- Four of these hold a spring cylinder together: two end caps, two tubes between them, and a band in the middle by which the cylinder hangs.
- Datum: the rear cap's nut seat. The front cap's nut seat is 582 mm away.
- Each cap is 22 mm thick at the rod and has a 17.5 mm hole. So has the band, whose 16 mm ear is centred at 206 mm. The holes lie on a 338 mm circle.
- Nuts: M16, 14.8 mm high, one at each end.
- Tubes: 292 mm outside, 284 mm bore, clamped between caps and band.
- Load: the springs push the front cap away from the band with 18 to 47 kN, shared by four, and go through that range in every work cycle. The joints must not open.
- The cylinder is closed on a press. Even off the robot its springs push the caps apart with about 17 kN, and the longest is still 156 mm short of its free length.
- Indoors, with some splash.
- 1,600 a year.

Each rod's share of the springs is at most 47 / 4 = 12 kN. To keep the joints shut I tighten each to about 20 kN, which is 127 MPa on the 157 mm² of an M16 thread. C45 bright bar carries that easily.

The load pulses, and threads dislike that. But the tubes have 3,619 mm² of section against 804 mm² for the four rods, so most of each pulse unloads the tube at the front and little of it reaches the threads.

The rod is 16 mm bar used at its full diameter, since it needs no shoulder: the tubes set the distance between the caps. Its length is 622 mm, 20 mm past each nut seat, which fills the nut and leaves 5 mm over. The lathe faces the ends, chamfers them by 1 mm to start the nuts, and cuts 32 mm of thread. The thread ends inside the cap's hole. The rod is blackened and then waxed against rust, since blackening alone does little against splash.

The 20 mm past each seat is far too short to let the springs out. So the nuts go on and come off only while a press holds the caps; without it, a cap flies off as the nuts leave the thread. The cylinder must carry a warning that says so.

The model, in CadQuery:

```python
"""Tie rod, along Z from its rear end; the rear cap's nut seat lies at z = 20."""

import cadquery as cq

CAN_REAR = -190
CAN_FRONT = 360
CAP_THICK = 16
TIE_D = 16
TIE_END = 20
TIE_LENGTH = CAN_FRONT - CAN_REAR + 2 * (CAP_THICK + TIE_END)

result = (
    cq.Workplane("XY")
    .circle(TIE_D / 2)
    .extrude(TIE_LENGTH)
    .edges("%CIRCLE")
    .chamfer(1)
)
```
